A patient hoist's rope ends in an eye round a thimble, and two of these pieces join that thimble to the spreader bar below it. The bar is a steel tube 26 mm across; the thimble's 12 mm pins lie 34 mm above the tube's axis, and the thimble fills the 16 mm between the two pieces. They carry 135 kg together, and either must hold it alone. A padded cover leaves 48 mm across and 52 mm above the tube's axis, and is open below, where it ends 15 mm under that axis. 200 a year.

One piece may have to carry the full 1,324 N. In 6 mm plate the weakest section in tension is beside the tube's hole, with 8.8 mm of metal on each side: 1,324 / (2 × 8.8 × 6) = 12.5 MPa. The 12 mm pin presses with 18 MPa. But the rope pulls at the middle of the thimble, 11 mm beside the middle of the plate, so a piece left alone is also bent: 1,324 × 11 / (2 × 8.8 × 6² / 6) = 138 MPa, which makes 150 MPa in all, and 153 MPa with the rounding of the edges taken off. S235 yields at 235 MPa, so either piece holds the load alone, with a reserve of 1.5. With both whole they share the pull at about 6 MPa each, and for lifting people that large reserve is wanted.

S235 is chosen because the piece is welded to both the tube and the thimble. It is a flat laser-cut plate, with no bend that could open. The holes are 26.3 and 12.2 mm, so tube and pin slide in and hold the parts square for welding.

The outline is 44 mm wide round the tube, tapers toward the thimble, and ends 48 mm above the tube's axis. At the sides and the top that stays inside the padding, and all corners have radii of 13 to 20 mm so they don't wear through it. The lower end doesn't: it reaches 20 mm below the axis and stands 5 mm out of the cover, above the patient's head. Ended level with the cover, the piece would keep only 1.85 mm of metal under the hole, where the tube hangs. So the edges of the whole outline, which the laser leaves square, are rounded to 1 mm on both faces before the piece is welded in.

The part in CadQuery (millimetres):

```python
"""Spreader eye. Two of them carry the thimble."""

import cadquery as cq

SPREADER_D = 26
PAD_Z = (-15, 53)
EYE_Z = 34
EYE_X = (8, 14)
EDGE_R = 1  # the lower end stands out of the cover, above the patient's head

eye = (
    cq.Workplane("YZ")
    .workplane(offset=EYE_X[0])
    .polyline([
        (22, PAD_Z[0] - 5),
        (22, 10),
        (14, EYE_Z + 14),
        (-14, EYE_Z + 14),
        (-22, 10),
        (-22, PAD_Z[0] - 5),
    ])
    .close()
    .extrude(EYE_X[1] - EYE_X[0])
)
eye = eye.edges("|X").edges(">>Z[1]").fillet(20)
eye = eye.edges("|X").edges("<Z").fillet(18)
eye = eye.edges("|X").edges(">Z").fillet(13)
eye = eye.faces("<X or >X").edges().fillet(EDGE_R)  # before the holes, whose edges stay square for welding
eye = (
    eye.faces(">X")
    .workplane(origin=(0, 0, 0))
    .pushPoints([(0, 0)])
    .hole(SPREADER_D + 0.3)
    .pushPoints([(0, EYE_Z)])
    .hole(12.2)
)

result = eye
```
